The guard in front of a heater's glass has straight cross wires, 2.5 mm thick, 50 mm apart. A 40 mm ball must not pass, so the spaces need another wire, and it should look good from the terrace.

Datum: the guard's upright centre line and one cross wire. This part fills the spaces just above and below that wire, on one side of the centre line; its mirror image fills the other side and should meet it there. A 4 mm bar already crosses the upper space, 25 mm above the datum wire and behind the uprights; there the part is only for the look.

It lies in front of two 4.5 mm uprights and is welded to both. 25 mm below the datum wire these stand 90 and 217.7 mm from the centre line; 25 mm above it, 85.5 and 213.4 mm. The outer upright is the guard's edge, and no sharp end should stick out past it.

It is touched by hands and stands outdoors. 120,000 a year.

One hairpin fills both spaces: two straight arms joined by a half-round nose. Two separate wires would leave cut ends in the middle of the guard, where hands go.

It is 2.5 mm mild steel wire, matching the cross wires, cut, bent and resistance-welded, then chromed with the guard. The arms lie 25 mm above and below the datum wire, which leaves 22.5 mm between neighbouring wires.

The nose has a 25 mm radius on the wire's axis and touches the centre line, where it meets its mirror image. Between two such noses and the next cross wire below, the opening is larger, but a ball of about 32 mm is the most that passes.

The guard narrows upward, so the lower arm ends 219.2 mm from the centre line and the upper one 214.9 mm. Each runs 1.5 mm past the outer upright's axis: enough for the weld, and still within that wire's 2.25 mm radius.

CAD program (FreeCAD, mm):

```python
"""Guard loop 2."""

from math import asin, cos, radians, sin, sqrt, tan

import FreeCAD as App
import Part
from FreeCAD import Vector

LEAN = 5.6  # of each leg
FACE_R = 186  # heater's axis to each of its three sloping faces, at the floor
SPLAY = asin(sin(radians(LEAN)) * sqrt(3) / 2)  # of a leg within a face, radians
GUARD_BOTTOM = 713
GUARD_INSET = 40.5
GUARD_MARGIN = 15
ROW_PITCH = 25
WIRE_D = 2.5


def half(height, inset):
    """Half the width of a face at that height up its slope, between lines that far in from its two edges."""
    return FACE_R * sqrt(3) - height * tan(SPLAY) - inset / cos(SPLAY)


def row_y(row):
    return GUARD_MARGIN + row * ROW_PITCH


def guard_x(y):
    return half(GUARD_BOTTOM + y, GUARD_INSET)


row = 2
x = WIRE_D / 2 + ROW_PITCH
low, high = (guard_x(row_y(row + step)) + 1.5 for step in (-1, 1))

start = Vector(low, -ROW_PITCH, 0)
bend_start = Vector(x, -ROW_PITCH, 0)
bend_end = Vector(x, ROW_PITCH, 0)
path = Part.Wire([
    Part.LineSegment(start, bend_start).toShape(),
    Part.Arc(bend_start, Vector(WIRE_D / 2, 0, 0), bend_end).toShape(),
    Part.LineSegment(bend_end, Vector(high, ROW_PITCH, 0)).toShape(),
])

profile = Part.Wire(Part.makeCircle(WIRE_D / 2, start, Vector(-1, 0, 0)))
result = path.makePipeShell([profile], True, False)
Part.show(result)
```
